We need 1,500 fixed stub axles a year, each carrying a small belt pulley inside the wooden wall of a music box. With the wall's inner face as datum, the socket is 8 mm across and 6 mm deep, and the pulley's bronze bush has a 5 mm bore, is 10 mm long and should run with its flange about 1 mm off the wall and 0.3 mm of end float. The belt pulls with about 4 N at 6.5 mm from the wall, the pulley must come off for repair, and beyond the bush a 6 mm radius round the axis is free to 20 mm from the wall.

The bush fixes the journal: 4.95 mm across for a running fit, and 10.3 mm long, so that the float is turned into the part.

Wood needs a broader hold than the journal gives, so the fixed end is a 7.9 mm spigot, glued into the socket. It is 6.85 mm long. Pushed home, it leaves a shoulder 0.85 mm clear of the wall, and the bush's flange runs against that steel face instead of the wood.

Strength is no issue: 4 N acting 5.65 mm from the shoulder gives 4 x 5.65 / 11.9 = 2 MPa. I choose stainless steel 303 because it machines freely, does not rust and runs well in bronze.

The free end is tapped M2.5 for a 4 mm screw and a washer. The thread is 5 mm deep in a 6.5 mm hole, which leaves room beyond the tap. Both ends have 0.3 mm chamfers.

The part in CadQuery (millimetres):

```python
"""Axle."""

from math import radians, tan
import cadquery as cq

GLUE = 0.1  # play of a glued peg
FLOAT = 0.3  # end play of what turns
WIDTH = 97
BOARD = 8
INSIDE = WIDTH / 2 - BOARD
PULLEY_X = 34
PULLEY_W = 8
BUSH_BORE = 5
BUSH_L = 10
BUSH_FLANGE_T = 1.5
BUSH_X = PULLEY_X + PULLEY_W / 2 + BUSH_FLANGE_T
AXLE_PLAY, SPIGOT_D, SPIGOT_HOLE = 0.05, 8, 6
AXLE_X, JOURNAL_L = BUSH_X + FLOAT / 2, BUSH_L + FLOAT
END_SCREW = (2.5, 4, 4.7, 1.4)
END_PITCH, END_THREAD, END_HOLE = 0.45, 5, 6.5  # tapped two diameters deep


def drill(z, diameter, depth):
    """A blind hole with the drill's point, down from the height z."""
    point = diameter / 2 / tan(radians(59))
    return (
        cq.Workplane("XZ", origin=(0, 0, z))
        .polyline([(0, 0), (diameter / 2, 0), (diameter / 2, -depth), (0, -depth - point)])
        .close()
        .revolve(360, (0, 0), (0, 1))
    )


def axle_blank():
    """The shoulder is at z = 0, the journal up."""
    return (
        cq.Workplane("XY")
        .circle((BUSH_BORE - AXLE_PLAY) / 2)
        .extrude(JOURNAL_L)
        .faces("<Z")
        .workplane()
        .circle((SPIGOT_D - GLUE) / 2)
        .extrude(INSIDE + SPIGOT_HOLE - AXLE_X)
        .faces("<Z or >Z")
        .edges()
        .chamfer(FLOAT)
    )


blank = axle_blank()

result = (
    blank.cut(drill(JOURNAL_L, END_SCREW[0] - END_PITCH, END_HOLE))
    .faces(">Z")
    .workplane()
    .hole(END_SCREW[0], END_THREAD)
)
```
